- Where a 4.2 mm encoder cable leaves a motor's metal end plate, this part must keep dust out and save the jacket from the plate's edge and from sharp bending.
- Datum: the plate's inner face, z = 0, outward positive.
- Plate: 1.5 thick, with a round hole 6.0 inside, widening to 6.2 outside.
- Inside, a metal clamp on the cable pulls against this part when the cable is tugged. It may start no nearer to the plate than z = -1.2.
- Outside, up to 10 mm of length is free.
- It is pushed in from outside by hand and must stay without glue.
- About 80 °C inside the motor; IP50; 20,000 a year.

Sealing, bending and snapping in all call for something soft, so the bush is moulded in NBR rubber.

The bore is 4.0, so the 4.2 cable stretches it and closes the joint. The neck is 6.2 in a hole of 6.0 to 6.2, squeezed between plate and cable.

The inner flange is 7 across and 1.2 thick. Its front tapers to 6.0, the size of the hole, so a thumb can push it through; the square back then holds it. The clamp presses on this flange, which spreads a tug over the plate.

Outside there are three steps, each 2 long: 7.5, 6.6 and 5.8 across. The wall thins from 1.75 to 0.9, so stiffness falls toward the tip and the cable bends gradually. That takes 6 of the 10 mm allowed.

The mould parts at the outer shoulder, and the inner flange is soft enough to strip out of its mould half.

The part in FreeCAD (millimetres):

```python
"""Cable bush. z = 0 is the inside of the end plate."""

import FreeCAD as App
import Part
from FreeCAD import Vector

END_T = 1.5
LEAD_IN = 0.3
BUSH_STEPS = ((7.5, 2), (6.6, 2), (5.8, 2))
BUSH_HOLE, BUSH_FLANGE = 6, (7, 1.2)
BUSH_NECK, BUSH_BORE = 6.2, 4  # squeezed between the end plate and the cable


def turned(points):
    """A solid of revolution about z, from its (radius, z) outline."""
    profile = Part.makePolygon([Vector(r, 0, z) for r, z in points + points[:1]])
    return Part.Face(profile).revolve(Vector(0, 0, 0), Vector(0, 0, 1), 360)


flange_d, flange_t = BUSH_FLANGE
outline, z = [(BUSH_BORE / 2, -flange_t), (BUSH_HOLE / 2, -flange_t), (flange_d / 2, -flange_t / 3), (flange_d / 2, 0), (BUSH_NECK / 2, 0), (BUSH_NECK / 2, END_T)], END_T
for d, length in BUSH_STEPS:
    outline += [(d / 2, z), (d / 2, z + length - LEAD_IN), (d / 2 - LEAD_IN, z + length)]
    z += length
bush = turned(outline + [(BUSH_BORE / 2, z)])

result = bush
Part.show(result)
```
